- This part shuts the lower end of a gear pump that hangs in mineral oil at up to 60 °C.
- Datum: middle of the pump body's lower face.
- Body: 90 wide, 105.4 long over two lobes of radius 37 at y ±15.7. An O-ring in its end seals against this part and needs a flat face.
- Two loose 8 mm dowels at y ±46 stand 7.9 out of the body. They must not fall out.
- Four M10 bolts at x ±30, y ±28 pass through from below, with washers 20 across, and clamp the whole pump.
- Four M8 screws at x ±35.75, y ±48.1, with heads 13 across, hold the pump to its mount. They are put in and tightened from below, past this part.
- Load: 205 bar on 980 mm² pushes it off with 20.1 kN.
- We build 300 pumps a year.

What sizes this plate is bending between the bolts. The 20.1 kN bears only on the gear chambers, the middle 36.5 of the 60 between them, so the moment is 20,100 × (60 / 4 − 36.5 / 8) = 210 Nm. Across the middle, less the two dowel holes, the section is 89 × 18² / 6 = 4.8 cm³, so the stress is about 44 MPa. Aluminium 6061-T6 at 18 thick carries that easily and stays stiff, which the O-ring joint needs.

The outline repeats the body's: 90 x 78 with two lobes out to 105.4. The lobes give the dowels their metal, while the stepped-back corners let the M8 heads pass with about 2.6 to spare. A plain rectangle over the full length would cover those screws.

The bolt holes are 11, for clearance only, as the dowels do the locating. The dowel holes are reamed 8 deep and stay blind, so the pins are shut in. Joint face, outline and holes are milled in one clamping.

The model, in FreeCAD:

```python
"""Pump cover, drawn upside down: z = 0 is the joint face, with the datum at the origin, and z points down, away from the pump body."""

import FreeCAD as App
import Part
from FreeCAD import Vector
from math import radians, tan

CLEAR = {3: 3.4, 4: 4.5, 5: 5.5, 6: 6.6, 8: 9, 10: 11, 16: 18.5}
DRILL_POINT = 140
REAM_STOCK = 0.2
REAM_RUN_OUT = 1
GEAR_CENTRES = 31.4
PUMP_COVER_T = 18
PUMP_BODY_W = 90
PUMP_BODY_SIDE = 78
PUMP_BODY_R = 8
PUMP_LOBE_R = 37
PUMP_BLEND_R = 11
GEAR_AXES = [(0, s * GEAR_CENTRES / 2) for s in (1, -1)]
PUMP_TIES = [(i * 30, k * 28) for i in (-1, 1) for k in (-1, 1)]
PUMP_DOWELS = [(0, s * 46) for s in (-1, 1)]
DOWEL_D = 8
DOWEL_ROOM = 8


def point_length(d, angle=DRILL_POINT):
    return d / 2 / tan(radians(angle / 2))


def drilled(d, depth):
    """A blind hole from z = 0 up to depth, and the drill's point beyond."""
    hole = Part.makeCylinder(d / 2, depth)
    return hole.fuse(Part.makeCone(d / 2, 0, point_length(d), Vector(0, 0, depth)))


def reamed(d, depth):
    hole = Part.makeCylinder(d / 2, depth)
    return hole.fuse(drilled(d - REAM_STOCK, depth + REAM_RUN_OUT))


def upright_edges(shape):
    return [e for e in shape.Edges if e.BoundBox.ZLength > PUMP_COVER_T / 2]


def pump_body(height):
    corner = Vector(-PUMP_BODY_W / 2, -PUMP_BODY_SIDE / 2, 0)
    body = Part.makeBox(PUMP_BODY_W, PUMP_BODY_SIDE, height, corner)
    body = body.makeFillet(PUMP_BODY_R, upright_edges(body))
    lobes = [Part.makeCylinder(PUMP_LOBE_R, height, Vector(x, y, 0)) for x, y in GEAR_AXES]
    body = body.multiFuse(lobes).removeSplitter()
    blends = [e for e in upright_edges(body)
              if abs(e.CenterOfMass.x) < PUMP_BODY_W / 2 - PUMP_BODY_R - 1]
    return body.makeFillet(PUMP_BLEND_R, blends)


cover = pump_body(PUMP_COVER_T)
for x, y in PUMP_TIES:
    cover = cover.cut(Part.makeCylinder(CLEAR[10] / 2, PUMP_COVER_T, Vector(x, y, 0)))
for x, y in PUMP_DOWELS:
    cover = cover.cut(reamed(DOWEL_D, DOWEL_ROOM).translated(Vector(x, y, 0)))

result = cover.removeSplitter()
Part.show(result)
```
